- Roof of the eave that reaches back from a robot's column over its top tray, behind a turning head.
- Datum: the head's turning axis at the top of a 3 mm steel bracket; y rearward, z up, mm.
- The neck, 45.4 across at its foot at z 25.5 and widening upward by 0.6° a side, turns through the cover.
- The bracket can be drilled near the neck at z 0. It climbs to a shelf at z 78, with M4 threads at x ±48, y 138.
- Lower liner: its edge rises from y -1, z -105 through y 67, z 10 (half width 112) to y 190, z 119.
- White front shell: edge from y -1, z -95 to y -44, z 16.
- A ceiling camera, lens 16 across, ends at y 130, z 112. Six microphones lie round it on a 56 circle.
- The head's ball-shaped underside, radius 48, is centred 24 ahead at z 87.
- Dust and wiping; 2,000 a year.

Seams all round and a hole for a moving neck call for an accurate moulding: dark ABS, 3 thick, drawn upward.

The neck decides where the cover is held. Two legs stand on the bracket at x ±64, y 19, right beside it, and tapping screws come up into them from below. They place the cover, so the 48 hole keeps about 1.3 round the neck's foot, and 1.0 at its rear edge, at z 58, where the neck has widened to 46.1. The two M4 screws on the shelf only hold it down. Their holes are 6 wide and let the rear end lie where it falls.

Those screws sit in wells 12 across whose 3 mm floors bear on the steel shelf.

The roof is flat at z 113, just above the lens, with an 18 hole for the camera. Six 2 mm holes on the 56 circle let sound through to the microphones, whose ring is bonded beneath. The sprue lies in the camera's hole and is drilled out with it, so it leaves no mark.

The cover's two lower tips run down between the white shell and the liner to z -90, where they are still about 1 wide. If they ended at z -73, an opening 22 high and up to 6 wide below each would let dust into the column. The gap that stays below them is 1.8 wide at most, and narrows to the seam's 0.4 by z -105.

The model, in CadQuery:

```python
"""Eave cover, in the robot's frame: y rearward, z up from the floor. The brief's datum lies at y -218, z 1125."""

import math
import cadquery as cq

WALL = 3  # large shells
SEAM = 0.4  # gap between neighbouring covers
CORNER = 1.5
SMALL_CORNER = 0.7
LEAN = math.tan(math.radians(2))  # draft where a shell meets its parting
DRAFT = 1  # bosses, ribs and wells
FAR = 320  # beyond the body and skirts in plan
PILOT, BOSS_D = 2.3, 6.4  # for 2.9 tapping screws
FRONT = [(180, 238, 1, -278, 0.66), (260, 237, 1, -280, 0.66), (470, 232, 1, -279, 0.66), (700, 219, 1, -270, 0.66), (950, 205, 1, -261, 0.66), (1145, 184, 1, -254, 0.66)]
COLUMN_SEAM, COLUMN_FACE = -219, -205  # y of the white shell's edge, and of the dark face
COLLAR = [(COLUMN_SEAM, 1030), (-221, 1062), (-225, 1086), (-232, 1107), (-241, 1122), (-253, 1135), (-262, 1141)]  # the white edge where it rounds the collar
EAVE_UNDER = [(1020, COLUMN_SEAM, -202, 122, 24), (1050, -215, -193, 120, 32), (1085, -198, -177, 118, 42), (1110, -177, -159, 115, 48), (1135, -151, -130, 112, 54), (1160, -118, -92, 108, 60), (1185, -80, -50, 102, 66), (1205, -54, -17, 96, 70), (1222, -39, -10, 90, 68), (1244, -28, -9, 83, 64)]
EAVE_OVER = [(1028, -257, 0.66), (1085, -255, 0.68), (1110, -254, 0.73), (1135, -251, 0.68), (1148, -244, 0.46), (1161, -224, 0.34), (1180, -198, 0.38), (1206, -166, 0.5), (1244, -128, 0.62)]  # z, y of the crown, fullness
EAVE_ROOT = 1035  # the lower tips close the gap between white shell and liner down to here, where they are about 1 wide
EAVE_TOP = 1238
UPRIGHT_TOP = 1122
TURN_Y = -218
STEM_D = 46
SKY_CAMERA_Y = -88
SKY_HOLE = 18
MIC_CIRCLE = 56
EAVE_SHELF_Z, EAVE_SCREWS = 1203, [(-48, -80), (48, -80)]
EAVE_LEGS, EAVE_LEG = [(-64, -199), (64, -199)], 29  # they place the cover beside the neck; its rear screws have play


def between(rows, t):
    """The values of rows at t (their first column), on curves that pass through them and never overshoot."""
    k = max(0, min(len(rows) - 2, sum(r[0] <= t for r in rows) - 1))
    h = rows[k + 1][0] - rows[k][0]
    u, out = (t - rows[k][0]) / h, []
    for c in range(1, len(rows[0])):
        rates = [(b[c] - a[c]) / (b[0] - a[0]) for a, b in zip(rows, rows[1:])]
        slopes = [rates[0], *(2 * p * q / (p + q) if p * q > 0 else 0 for p, q in zip(rates, rates[1:])), rates[-1]]
        out.append((1 + 2 * u) * (1 - u) ** 2 * rows[k][c] + u * (1 - u) ** 2 * h * slopes[k] + u * u * (3 - 2 * u) * rows[k + 1][c] + u * u * (u - 1) * h * slopes[k + 1])
    return out


def steep(rows, t, column):
    """How much wider than the wall a level section cuts it, where that column slopes."""
    return math.hypot(1, (between(rows, t + 3)[column] - between(rows, t - 3)[column]) / 6)


def spread(a, b, count):
    return [a + (b - a) * k / (count - 1) for k in range(count)]


def root(f, a, b):
    """Where f changes its sign between a and b."""
    for _ in range(36):
        a, b = ((a + b) / 2, b) if (f((a + b) / 2) > 0) == (f(a) > 0) else (a, (a + b) / 2)
    return a


def quadrant(a, base, crown, full):
    """Bezier points of a rounded corner, from the side (a, base) to the crown (0, crown)."""
    return [(a, base), (a - LEAN * full * abs(crown - base), base + full * (crown - base)), (full * a, crown), (0, crown)]


def on_bezier(points, t):
    weights = ((1 - t) ** 3, 3 * t * (1 - t) ** 2, 3 * t * t * (1 - t), t ** 3)
    return [sum(w * p[c] for w, p in zip(weights, points)) for c in (0, 1)]


def half_width(rows, y, z):
    corner = quadrant(*between(rows, z))
    return on_bezier(corner, root(lambda t: on_bezier(corner, t)[1] - y, 0, 1))[0]


def dee(corner, z):
    """A D-shaped section: the corner, its mirror image, and a straight back."""
    right = [cq.Vector(x, y, z) for x, y in corner]
    left = [cq.Vector(-x, y, z) for x, y in corner[::-1]]
    return cq.Wire.assembleEdges([cq.Edge.makeBezier(right), cq.Edge.makeBezier(left), cq.Edge.makeLine(left[-1], right[0])])


def hull(rows, wall, z0, z1, count):
    """The smooth half body through rows, or with wall the room inside it."""
    wires = []
    for z in spread(z0 - bool(wall), z1 + bool(wall), count):
        a, base, crown, full = between(rows, z)
        wires.append(dee(quadrant(a - wall * steep(rows, z, 0), base + bool(wall), crown + wall * steep(rows, z, 2), full), z))
    return cq.Workplane(obj=cq.Solid.makeLoft(wires))


def peg(at, d, length, draft=0.0):
    """An upright cylinder from at; with draft it widens as it goes."""
    at = cq.Vector(*at)
    if draft:
        return cq.Workplane(obj=cq.Solid.makeCone(d / 2, d / 2 + length * math.tan(math.radians(draft)), length, at))
    return cq.Workplane(obj=cq.Solid.makeCylinder(d / 2, length, at))


LINER = [(975, COLUMN_SEAM, COLUMN_FACE, half_width(FRONT, COLUMN_SEAM, 975) - 1, 22)] + EAVE_UNDER
EAVE_SEATS = [(x, y, EAVE_SHELF_Z + WALL) for x, y in EAVE_SCREWS]


def eave_body(wall=0.0):
    rows = [(z, between(LINER, z)[2], between(LINER, z)[0] + 2, *between(EAVE_OVER, z)) for z in spread(EAVE_OVER[0][0], EAVE_OVER[-1][0], 28)]
    body = hull(rows, wall, EAVE_OVER[0][0] + 4, EAVE_TOP + 3, 27).intersect(
        cq.Workplane("XY").box(2 * FAR, 2 * FAR, EAVE_TOP - wall, centered=(True, True, False))
    )
    # Sunk screw seats; with wall, the bosses that they make on the inside
    well = peg((0, 0, -wall), 12 + 2 * wall, 40, DRAFT)
    if not wall:
        well = well.faces("<Z").edges().fillet(SMALL_CORNER)
    for seat in EAVE_SEATS:
        body = body.cut(well.translate(seat))
    return body


# Side views (y, z), drawn right through the robot
seam = [(between(LINER, z)[0], z) for z in spread(EAVE_UNDER[0][0], EAVE_UNDER[-1][0], 15)]
side = (
    cq.Workplane("YZ", origin=(-FAR, 0, 0))
    .moveTo(-FAR, EAVE_UNDER[0][0])
    .lineTo(*seam[0])
    .spline(seam[1:], includeCurrent=True)
    .lineTo(-FAR, EAVE_UNDER[-1][0])
    .close()
    .extrude(2 * FAR)
)
edge = [(y + SEAM, z + SEAM) for y, z in COLLAR]
collar = (
    cq.Workplane("YZ", origin=(-FAR, 0, 0))
    .moveTo(-FAR, COLLAR[0][1])
    .lineTo(*edge[0])
    .spline(edge[1:], includeCurrent=True)
    .lineTo(-FAR, COLLAR[-1][1])
    .close()
    .extrude(2 * FAR)
)
below = cq.Workplane("XY", origin=(0, 0, 1000)).box(2 * FAR + 2, 2 * FAR + 2, EAVE_ROOT - 1000, centered=(True, True, False))
side = side.cut(collar).cut(below)

PLATE = 3  # loaded brackets
SHELF_Z = UPRIGHT_TOP + PLATE

cover = eave_body().cut(eave_body(WALL)).intersect(side)

# Inside corners around the ceiling, all but its open rear edge
cover = cover.faces("-Z").faces(">Z").edges("not >Y").fillet(CORNER)

# Legs for tapping screws, from their feet up into the wall
feet = [(x, y, SHELF_Z) for x, y in EAVE_LEGS]
middle = eave_body(WALL / 2)
for foot in feet:
    cover = cover.union(peg(foot, BOSS_D, EAVE_LEG + WALL, 0.6).intersect(middle))
for foot in feet:
    cover = cover.cut(peg(foot, PILOT, EAVE_LEG - WALL, -0.5))

for x, y, z in EAVE_SEATS:
    cover = cover.cut(peg((x, y, z - WALL - 1), 6, WALL + 2))
cover = cover.cut(peg((0, TURN_Y, 1140), STEM_D + 2, 60))

cover = (
    cover.copyWorkplane(cq.Workplane("XY", origin=(0, SKY_CAMERA_Y, EAVE_TOP)))
    .hole(SKY_HOLE, 5)  # the mapping camera looks through here
    .polarArray(MIC_CIRCLE / 2, 0, 360, 6)
    .hole(2, 5)
)

result = cover
```
